This piece holds a drone motor's windings and bearings on its pod. Heights count from the floor of the pod's recess, which is 84 mm across and 5 mm deep. Four M3 screws rise through that floor at 34 mm radius, on the diagonals, to height 4.5 mm. The stator has a 36 mm bore and fills heights 10 to 30; its coils hang down to 6.5 mm. Two 12 x 28 x 8 mm bearings lie at heights 0 to 8 and 24 to 32, and a 1.4 mm wave spring loads the upper one from below. A three-pole plug, 22 x 8 mm, passes through the base 27 mm from the axis. Cooling air must rise from the pod to the coils on the other three sides. The rotor pulls up with 150 N and the stator reacts 5 N m. 400 a year.

Bearing alignment and heat decide this one. 6061 leads the coils' heat into the pod. Turning makes the tower and both bearing seats true to the same axis; the mill then adds the holes.

The base is a 5 mm disc, 83.9 mm across, which centres in the recess and gives each M3 screw 4.5 mm of thread. A 40 mm shoulder sets the stator at height 10. The tower above it is 35.95 mm across, leaving a thin film for adhesive. 5 N m at 18 mm radius over 2,260 mm² is only 0.12 MPa in the bond.

The lower bearing is pressed into a 27.98 mm seat from below, against a shoulder, so thrust pushes it home. The upper seat is 28.01 mm: that bearing slides on its spring and takes up heat and tolerance. Between the seats the bore narrows to 24.5 mm.

Nine 9 mm vents, in three groups, pass the air. A slot 0.1 mm larger all round than the plug lets it be potted in place.

CAD program (CadQuery, mm):

```python
"""Stator carrier. z = 0 lies 5.5 mm above the floor of the pod's recess, so each height in the brief is z + 5.5."""

import math
import cadquery as cq

LEAD_IN = 0.5
POD_SPLIT = 0.5
BOSS_AT_R = 34
VENT_D = 9
VENT_AT_R = 31
VENT_STEP = 22
CARRIER_D, CARRIER_T, CARRIER_PLAY, TOWER_SHOULDER_D = 84, 5, 0.1, 40
PHASE_X = 27
PHASE_PLUG = (22, 8)
STATOR_BORE = 36
STACK_Z = 4.5
GLUE_GAP = 0.05
BEARING_W = 8
BEARING_SEAT_D = 27.98
BEARING_SHOULDER_D = 24.5
FLOATING_SEAT_D, WAVE_WASHER = 28.01, (27.6, 23, 0.3, 1.4)  # the lower bearing locates; the upper slides, on a wave washer: outside, inside, sheet, working height
CARRIER_Z, TOWER_TOP_Z = -POD_SPLIT - CARRIER_T, 26.5


def sin(angle):
    return math.sin(math.radians(angle))


def cos(angle):
    return math.cos(math.radians(angle))


def four(x, y):
    return [(x, -y), (x, y), (-x, y), (-x, -y)]


BOSS_SPOTS = four(BOSS_AT_R * cos(45), BOSS_AT_R * sin(45))
VENT_SPOTS = [(VENT_AT_R * cos(angle), VENT_AT_R * sin(angle)) for middle in (90, 180, 270) for angle in (middle - VENT_STEP, middle, middle + VENT_STEP)]
TOWER_R = (STATOR_BORE - GLUE_GAP) / 2
DISC_R = (CARRIER_D - CARRIER_PLAY) / 2
CARRIER_OUTSIDE = [(TOWER_R - LEAD_IN, TOWER_TOP_Z), (TOWER_R, TOWER_TOP_Z - LEAD_IN), (TOWER_R, STACK_Z), (TOWER_SHOULDER_D / 2, STACK_Z), (TOWER_SHOULDER_D / 2, -POD_SPLIT), (DISC_R, -POD_SPLIT),
                   (DISC_R, CARRIER_Z + LEAD_IN), (DISC_R - LEAD_IN, CARRIER_Z)]
WAVE_WASHER_Z = TOWER_TOP_Z - BEARING_W - WAVE_WASHER[3]
UPPER_SEAT = [(FLOATING_SEAT_D / 2 + LEAD_IN, TOWER_TOP_Z), (FLOATING_SEAT_D / 2, TOWER_TOP_Z - LEAD_IN), (FLOATING_SEAT_D / 2, WAVE_WASHER_Z), (BEARING_SHOULDER_D / 2, WAVE_WASHER_Z)]
LOWER_SEAT = [(BEARING_SEAT_D / 2 + LEAD_IN, CARRIER_Z), (BEARING_SEAT_D / 2, CARRIER_Z + LEAD_IN), (BEARING_SEAT_D / 2, CARRIER_Z + BEARING_W), (BEARING_SHOULDER_D / 2, CARRIER_Z + BEARING_W)]


def phase_outline(grow):
    return cq.Workplane("XY").center(PHASE_X, 0).slot2D(PHASE_PLUG[0] + 2 * grow, PHASE_PLUG[1] + 2 * grow, 90)


carrier = (
    cq.Workplane("XZ")
    .polyline(CARRIER_OUTSIDE + LOWER_SEAT + UPPER_SEAT[::-1])
    .close()
    .revolve(360, (0, 0, 0), (0, 1, 0))
)
bosses = cq.Workplane("XY").pushPoints(BOSS_SPOTS).circle(3 / 2).extrude(CARRIER_Z)
vents = cq.Workplane("XY").pushPoints(VENT_SPOTS).circle(VENT_D / 2).extrude(CARRIER_Z)
phases = phase_outline(2 * GLUE_GAP).extrude(CARRIER_Z)

result = carrier.cut(bosses).cut(vents).cut(phases)
```
